This is the pressure tube of a magnetic rodless air cylinder: a piston with a rubber seal runs in its 10 mm bore, and a slider with 12.2 mm guide rings and rubber scrapers runs on the outside, coupled by magnets through the wall. A cap closes each end, and the caps' faces that meet the tube are 241 mm apart. Measured inward from the tube's end, each cap has a 10.65 mm pilot to 1.1 mm, an O-ring that stands 11.1 mm across to 2.4 mm and needs a 10.7 mm seat, then an M10.5 x 0.5 thread to 5 mm. The caps are tightened to 2.5 N m, about 1.4 kN, and their air ports, each timed to its cap's thread, must line up within 10 degrees. At assembly the slider goes on over a fitting cone, and the piston goes in through a foil sleeve that shields its seal from the thread. In use the slider can strike a cap outward with an estimated 2000 N. Proof pressure is 10.5 bar, and 10,000 are needed a year.

The wall must let magnetism through, so the tube is stainless 304. It starts as drawn tube with a finished bore, which leaves only the ends to turn.

The outside is 12 mm, which gives the slider's rings 0.2 mm of play. The 1 mm wall keeps the magnets close and still leaves 0.75 mm behind the thread. Proof pressure stresses the 10.7 mm seat to only 1.05 x 5.35 / 0.65 = 8.6 MPa. The slider's blow on a cap pulls the 26.5 mm² of wall behind the thread to at most 2000 / 26.5 = 75 MPa, and 304 yields at about 205 MPa.

The seat is 2.5 mm deep and the thread runs on to 6 mm, 1 mm past the cap's end. The thread's crests are bored to 10.1 mm, which clears the piston's foil sleeve. The mouth opens to 11.4 mm at 25 degrees, so the 11.1 mm O-ring is squeezed in gradually and not cut. That leaves a narrow end face of about 8 mm², which carries 1400 / 8 = 175 MPa when the cap is tight.

A slim outside lead-in, 0.3 mm long, helps the scrapers onto the tube. The second thread is cut in time with the first, which brings the ports in line.

The model, in build123d:

```python
"""Tube. The origin lies at its middle, and z runs along it."""

import math
from build123d import *

STROKE = 200
BORE = 10
TUBE_D = 12
END_GAP = 12.5  # mounting shoulder to slider at a stroke end
SLIDER_L = 38
CAP_L = 11
SPIGOT_D = 10.5
SEAT_D, SEAT_L = 10.7, 2.5  # for the gasket and the cap's pilot
MOUTH_D, MOUTH_ANGLE = 11.4, 25  # the lead-in opens 0.3 wider than the gasket stands on its groove
LEAD_IN, LEAD_IN_ANGLE = 0.3, 15  # outside, where the scrapers leave the fitting cone
TUBE_THREAD_L = 6
SHOULDER = STROKE / 2 + SLIDER_L / 2 + END_GAP  # from the tube's middle
TUBE_L = 2 * (SHOULDER - CAP_L)
LEAD_IN_RISE = LEAD_IN * math.tan(math.radians(LEAD_IN_ANGLE))
MOUTH_RISE = (MOUTH_D - SEAT_D) / 2
MOUTH_L = MOUTH_RISE / math.tan(math.radians(MOUTH_ANGLE))


def rim(builder, d, z):
    """The round edge of diameter d at height z."""
    return [e for e in builder.edges().filter_by(GeomType.CIRCLE) if abs(2 * e.radius - d) < 1e-4 and (e.arc_center - Vector(0, 0, z)).length < 1e-4]


def annulus(outside, inside, z=0):
    """A ring's outline at height z."""
    with BuildSketch(Plane.XY.offset(z)) as sketch:
        Circle(outside / 2)
        Circle(inside / 2, mode=Mode.SUBTRACT)
    return sketch.sketch


with BuildPart() as tube:
    extrude(annulus(TUBE_D, BORE), amount=TUBE_L / 2)
    with Locations((0, 0, TUBE_L / 2)):
        CounterBoreHole(SPIGOT_D / 2, SEAT_D / 2, SEAT_L, TUBE_THREAD_L)
    for d, rise, length in ((SEAT_D, MOUTH_RISE, MOUTH_L), (TUBE_D, LEAD_IN_RISE, LEAD_IN)):
        chamfer(rim(tube, d, TUBE_L / 2), rise, length, reference=tube.faces().sort_by(Axis.Z)[-1])
    mirror(about=Plane.XY)

result = tube.part
```
